This upright plate joins a book scanner's sliding column to the seat on which its camera is mounted. Heights are in mm from the underside of the column's foot, on the centre plane. The column's front edge, 18 thick, bears on the rear face from 0 to 76, with a tab 10 high at 62 and an M6 screw at 43. A 9 mm brace under the foot sends two 36 wide tabs through at 72 either side, centred at -4.5. The seat, 200 wide with its top edge at -9, lies on the rear face below and takes M6 screws at -22 and -44; the camera's strap passes through its 90 x 7 opening at -76. A block 100 wide on the seat's front has its top at -96. The camera pulls down with 10 N, 58 ahead of the rear face. Twenty a year are needed, for indoor use.

Camera weight tries to swing the seat away from this plate with 10 x 0.058 = 0.58 N m. About the seat's top edge, the lower screw has a 35 mm lever and pulls with some 17 N, which is little for 9 mm plywood. Laser cutting makes the outline and every opening at once.

The lower part is 222 mm wide, so 21 mm of wood remains outside each brace slot. Above the brace it needs only to cover the column, and narrows through 144 mm to 124 mm at the top. The lower edge is at -92 mm, 4 mm above the block. All corners have 8 mm radii, since hands pass here.

The brace slots are 36.3 x 9.3 mm and the column's slot is 18.7 x 10.3 mm, which allows for two layers. Three 6.6 mm holes take the screws. The strap slot repeats the seat's 90 x 7 mm, so the strap runs straight through.

The model, in CadQuery:

```python
"""Camera plate, drawn lying on its rear face. Its y is the brief's height plus COLUMN_LOW, the underside of the column's foot."""

import cadquery as cq

T = 9  # beech-faced plywood, left bare; T is the sheet as measured, and the slots follow it
PLAY = 0.3  # of a tab in its slot: EN 315 lets a sheet stray so far from its mean
PAIR = 2 * T + PLAY + 0.1  # a tab of two layers, with the second one's play and the glue line
M6_HOLE = 6.6
COLUMN_LOW = 814
FOOT_TOP = 890
MOUNT_TAB = 10
MOUNT_TAB_Z = 876
CLIP_W = 7
MOUNT_EDGE = ((111, 722), (111, 818), (72, 845), (62, FOOT_TOP))
MOUNT_SCREW, SEAT_BOLTS, STRAP_Z, STRAP_L = 857, (792, 770), 738, 90
GUSSET_TAB = 36
GUSSET_TAB_Y = 72


def mirrored(edge):
    """A whole outline from its right half, given upward."""
    return [*edge, *((-u, v) for u, v in reversed(edge))]


plate = (
    cq.Workplane("XY")
    .polyline(mirrored(MOUNT_EDGE))
    .close()
    .extrude(T)
    .edges("|Z")
    .fillet(8)
    .pushPoints(mirrored([(GUSSET_TAB_Y, COLUMN_LOW - T / 2)]))
    .rect(GUSSET_TAB + PLAY, T + PLAY)
    .cutBlind(T)
    .pushPoints([(0, MOUNT_TAB_Z)])
    .rect(PAIR + PLAY, MOUNT_TAB + PLAY)
    .cutBlind(T)
    .pushPoints([(0, z) for z in (MOUNT_SCREW, *SEAT_BOLTS)])
    .circle(M6_HOLE / 2)
    .cutBlind(T)
    .pushPoints([(0, STRAP_Z)])
    .slot2D(STRAP_L, CLIP_W)  # for the camera's strap
    .cutBlind(T)
)

result = plate
```
